Design the terminal that joins four feeder cables, each up to 350 kcmil, to one flat copper pad in a 1000 A panelboard; at four a panel we need 8,000 a year. The pad is 101.6 mm wide with two M12 bolts 44.45 mm apart, and from the middle between them, y toward the cables, it ends at y = 62 mm, while the cabinet's end wall stands at y = 405.1 and the cables need 356 mm to bend before it. Neighbouring terminals sit as close as 137.5 mm between centres with 25.4 mm of air required between bare metal, a cover lies 94 mm above the pad, every screw must be reached from the front, and the temperature rise in dry room air is limited to 65 K.

The cables set the width. Four 20.5 mm ports at 27 mm pitch leave 6.5 mm walls between them and fit a block 110 mm wide, which keeps 137.5 - 110 = 27.5 mm of air to the nearest neighbour.

Seen from the side the lug is an L: a 16 mm tang under the bolts and a body 32 mm deep and 56 high. That section is the same across the whole width, so I saw it from an aluminium 6101 extrusion and only drill and tap it. Tin keeps the contact with the copper from oxidising.

The ports run right through and leave the body 0.75 mm above the tang, so the drill never cuts into it. Each cable is clamped by an M16 screw from the front, with 18.75 mm of metal above the port for its thread.

At the bolt holes the tang has (110 - 2 × 14.3) × 16 = 1,300 mm², or 0.77 A/mm². The mouth is 48 mm from the bolts, which leaves 357 mm for bending.

The model, in CadQuery:

```python
"""Main lug. Four-cable lug, sawn from an extrusion; its tang takes one row of a NEMA pad."""

import cadquery as cq


def spaced(count, pitch, middle=0):
    """Evenly spaced places about a middle."""
    return [middle + pitch * (i - (count - 1) / 2) for i in range(count)]


IN = 25.4
PORT_LEAD = 0.75
NEMA_PITCH, NEMA_HOLE = 1.75 * IN, 9 / 16 * IN  # NEMA four-hole pad
LUG_W, LUG_H, LUG_BODY, TANG_L, TANG_T = 110, 56, 32, 32, 16
LUG_PLACES = spaced(4, pitch=27)
LUG_PORT, LUG_PORT_Z, LUG_SCREW = 20.5, 27, 16  # for cables to 350 kcmil


def nema_holes(x, y):
    """One row of a NEMA pad, across the run of a strap."""
    return [(x - NEMA_PITCH / 2, y), (x + NEMA_PITCH / 2, y)]


front, back = TANG_L / 2, TANG_L / 2 + LUG_BODY

lug = (
    cq.Workplane("YZ")
    .polyline([(-front, 0), (back, 0), (back, LUG_H), (front, LUG_H), (front, TANG_T), (-front, TANG_T)])
    .close()
    .extrude(LUG_W / 2, both=True)
    .edges("|X and <Z").fillet(1)
    .edges("|X and >Z").fillet(3)
    .edges(cq.selectors.NearestToPointSelector((0, front, TANG_T))).fillet(0.5)
    .edges(cq.selectors.NearestToPointSelector((0, -front, TANG_T))).fillet(2)
)

# a row of cable ports with lead-ins, and a screw hole down into each
ports = (
    cq.Workplane("XZ", origin=(0, back, 0))
    .pushPoints([(x, LUG_PORT_Z) for x in LUG_PLACES])
    .circle(LUG_PORT / 2)
    .extrude(LUG_BODY)
)
lug = lug.cut(ports).faces(">Y").edges("%CIRCLE").chamfer(PORT_LEAD)

screws = (
    cq.Workplane("XY", origin=(0, 0, LUG_PORT_Z))
    .pushPoints([(x, (front + back) / 2) for x in LUG_PLACES])
    .circle(LUG_SCREW / 2)
    .extrude(LUG_H - LUG_PORT_Z)
)
pad = cq.Workplane("XY").pushPoints(nema_holes(0, 0)).circle(NEMA_HOLE / 2).extrude(TANG_T)

result = lug.cut(screws).cut(pad)
```
